Design the toothed bar that draws a sprung hammer down. Datum: its lower end on its centreline, with the hammer up. It joins hammer and crosshead beside two 133 mm rods, and must match their length; both ends sit 2 mm deep in pockets 8.06 mm wide, each with an M4 screw. A pinion, module 1, 20 degrees, ten of 18 teeth, turns at z = 32.5, 12.3 mm to the side. It pulls the bar down 36.5 mm, to 159 N, then lets go, and the bar shoots back past the last tooth. The rest height varies by 1 mm, and the first tooth must still find its way in. A Hall sensor faces another side at z = 59.5, 4.7 mm from the centreline; it must see a change from 33.8 mm down onward. Bushes guide the rods, not this bar. Five a year.

A bright 8 mm square bar of 42CrMo4 fits the pockets as bought. It is milled to 133 mm and tapped M4 at both ends, and the teeth are cut and then hardened by induction. The teeth push it sideways with 159 x tan 20° = 58 N. Even as a bar resting freely on its ends it sees about 43 MPa at a tooth gap.

The details sit at the two ends of the toothing. The two lowest gaps are joined into one, so the first pinion tooth enters even when the bar rests high or low. The tooth under the top gap is the one that lets go; its tip is rounded to R0.5, since it parts under full load. All that then flies past the pinion, from z = 20 up to that tooth, is topped by 0.3 mm to stand clear.

A notch 2.5 mm deep starts at z = 93.3, which is 59.5 + 33.8. It is 10 mm long, so the sensor sees it to the end of travel.

CAD program (build123d, mm):

```python
"""Rack. The two lowest gaps are one, so that the sector's first tooth finds its way in however the buffers settle; the tooth under the top gap lets go.

The notch in its side comes before the sensor when the hammer is cocked."""

import math
from build123d import *

M4_TAP = (4, 0.7, 10, 12)
MODULE, PRESSURE_ANGLE, BACKLASH = 1, 20, 0.08
SECTOR_TEETH = 10
DECK_TOP = -32
DECK_T = 8
SECTOR_Z = -15
SENSOR_Z = 12
ROD_L = 133
ROD_SEAT = 2
RACK_W = 8
RACK_FIRST_GAP = 3.9
RACK_TOPPED, RACK_TOPPED_FROM = 0.3, 20  # all that flies past the last tooth stands back from the tooth that lets go
RELEASE_R = 0.5
COCKED = 33.8
MARK_L, MARK_DEEP = 10, 2.5
BUFFER_PROUD = 5.5
Z = Vector(0, 0, 1)
DECK_BOTTOM = DECK_TOP - DECK_T
RACK_PITCH_LINE = RACK_W / 2 - MODULE
HAMMER_TOP = DECK_BOTTOM - BUFFER_PROUD
ROD_FOOT = HAMMER_TOP - ROD_SEAT
MARK_Z = SENSOR_Z + COCKED - ROD_FOOT
RACK_GAPS = [SECTOR_Z + RACK_FIRST_GAP - ROD_FOOT + k * math.pi * MODULE for k in range(SECTOR_TEETH)]


def at(point, z=Z, x=None):
    """A place: its origin, the way of its z axis and of its x axis."""
    return Location(Plane(Vector(point), x_dir=x, z_dir=z))


def turned(*points):
    """A solid of revolution about z through (radius, height) points."""
    with BuildPart() as body:
        with BuildSketch(Plane.XZ):
            Polygon(*points, align=None)
        revolve(axis=Axis.Z)
    return body.part


def tapped_hole(d, pitch, tapped, drilled):
    core = d - pitch
    return turned((0, 0), (0, -drilled - 0.3 * core), (core / 2, -drilled), (core / 2, -tapped), (d / 2, -tapped), (d / 2, 0))


ROD_TAPS = [at((0, 0, 0), -Z), at((0, 0, ROD_L), Z)]

half = lambda deep: math.pi * MODULE / 4 + BACKLASH / 2 - deep * math.tan(math.radians(PRESSURE_ANGLE))
with BuildPart() as rack:
    with BuildSketch(Plane.XZ) as side:
        Rectangle(RACK_W, ROD_L, align=(Align.CENTER, Align.MIN))
        with Locations(*[(RACK_PITCH_LINE, z) for z in RACK_GAPS]):
            Polygon(*[(-deep, up * half(deep)) for deep, up in ((1.25 * MODULE, 1), (1.25 * MODULE, -1), (-MODULE, -1), (-MODULE, 1))], align=None, mode=Mode.SUBTRACT)
        with Locations((RACK_W / 2, RACK_GAPS[0])):
            Rectangle(2.25 * MODULE, math.pi * MODULE, align=(Align.MAX, Align.MIN), mode=Mode.SUBTRACT)
        with Locations((RACK_W / 2, RACK_TOPPED_FROM)):
            Rectangle(RACK_TOPPED, RACK_GAPS[-2] - RACK_TOPPED_FROM, align=(Align.MAX, Align.MIN), mode=Mode.SUBTRACT)
        fillet(side.vertices().sort_by_distance((RACK_W / 2, RACK_GAPS[-1] - half(-MODULE)))[0], RELEASE_R)
    extrude(amount=RACK_W / 2, both=True)
    with Locations((0, RACK_W / 2, MARK_Z)):
        Box(RACK_W, MARK_DEEP, MARK_L, align=(Align.CENTER, Align.MAX, Align.MIN), mode=Mode.SUBTRACT)
    with Locations(*ROD_TAPS):
        add(tapped_hole(*M4_TAP), mode=Mode.SUBTRACT)

result = rack.part
```
